The front of a floor-standing battery cabinet, 500 mm wide and from 87 to 1,400 mm above the floor, is closed by a door hinged on the left. Its back stands 3 mm off the frame, with foam 8 mm wide along the top and lock edges, starting 2 mm in. Hinge pins lie 7 mm from the left edge and 6.65 mm behind the front; fixed hinge leaves 30 mm high enter from behind at heights 293 and 1,197. A swing handle's rib, 25 x 150 mm, passes through the skin, centred 41 mm from the right edge at height 785. Separate strips will close the back of the top and bottom edges, because the shop's folding punch cannot get out of a shape closed in on all four sides. Volume is 2,000 a year, indoors.

A single sheet would flex and show its edges, so the door is a pan: a 1.5 mm DC01 skin with four rims folded back 17 mm. That depth hides the hinge pins within the door.

The two long sides also get return lips, 10 mm wide. They stiffen the edges, and the one on the lock side gives the foam its seat from 2 to 10 mm. They are kept short so that the punch can pass them when the rims are folded. Top and bottom have rims only.

At each hinge the left lip and the last 3 mm of the rim are notched over 34 mm, which gives the fixed leaf 2 mm above and below. The handle opening is 25.6 x 150.6 mm, 0.3 mm larger than the rib all round.

Laser cutting makes the blank with all openings. The lips are folded first, then the rims, and the door is powder-coated after its welded fittings are on.

The model, in OpenSCAD:

```openscad
// Door, about the middle of its front face: x to the right, y up, z out of the front.

$fn = 96;

HEIGHT = 1400;
WIDTH = 500;
FLOOR_GAP = 87;
T_SHEET = 1.5;
SEAM = 0.2;
DOOR_H = HEIGHT - FLOOR_GAP;
DOOR_MID = (HEIGHT + FLOOR_GAP) / 2;
DOOR_D = 17;
DOOR_LIP = 10;  // short enough to pass the brake's punch
HINGE_Z = [293, 1197];
LEAF_H = 30;
HANDLE_X = 209;
HANDLE_Z = 834;
BACK_W = 25;
BACK_Y = [-124, 26];
eps = 0.01;

// Points of a quarter bend about c.
function bend(c, r, from, to) = [
    for (i = [0 : $fn / 4])
        let (a = from + (to - from) * i / ($fn / 4))
        c + r * [cos(a), sin(a)]
];

// A face on z = 0 with a short rim folded down at each end of its width.
module channel(w, length, t) {
    right = [w / 2 - 2 * t, -2 * t];
    left = [2 * t - w / 2, -2 * t];
    rotate([90, 0, 0])
        linear_extrude(length, center = true)
            polygon(concat(
                [[w / 2, -3 * t]],
                bend(right, 2 * t, 0, 90),
                bend(left, 2 * t, 90, 180),
                [[-w / 2, -3 * t], [t - w / 2, -3 * t]],
                bend(left, t, 180, 90),
                bend(right, t, 90, 0),
                [[w / 2 - t, -3 * t]]
            ));
}

// The rim on the +x side, with its return lip.
module side(w, length, depth, t, lip) {
    c = [w / 2 - 2 * t, 2 * t - depth];
    rotate([90, 0, 0])
        linear_extrude(length, center = true)
            polygon(concat(
                [[w / 2 - lip, -depth]],
                bend(c, 2 * t, -90, 0),
                [[w / 2, -2 * t], [w / 2 - t, -2 * t]],
                bend(c, t, 0, -90),
                [[w / 2 - lip, t - depth]]
            ));
}

// A face on z = 0 with four rims folded down, their corners closed, and return lips on the two sides.
module pan(w, h, depth, t, lip) {
    e = 2 * t;
    channel(w, h - 2 * e, t);
    rotate([0, 0, 90]) channel(h, w - 2 * e, t);
    for (m = [0, 1])
        mirror([m, 0, 0]) side(w, h - 2 * (t + SEAM), depth, t, lip);
    // ends
    for (y = [-h / 2, h / 2 - t])
        translate([-w / 2, y, -depth]) cube([w, t, depth - e]);
}

module handle_opening() {
    translate([HANDLE_X, HANDLE_Z - DOOR_MID + (BACK_Y[0] + BACK_Y[1]) / 2, -T_SHEET - eps])
        linear_extrude(T_SHEET + 2 * eps)
            square([BACK_W + 0.6, BACK_Y[1] - BACK_Y[0] + 0.6], center = true);
}

module hinge_notches() {
    for (z = HINGE_Z)
        translate([-WIDTH / 2, z - DOOR_MID, -DOOR_D - eps])
            linear_extrude(2 * T_SHEET + eps)
                square([3 * DOOR_LIP, LEAF_H + 4], center = true);
}

difference() {
    pan(WIDTH, DOOR_H, DOOR_D, T_SHEET, DOOR_LIP);
    handle_opening();
    hinge_notches();
}
```
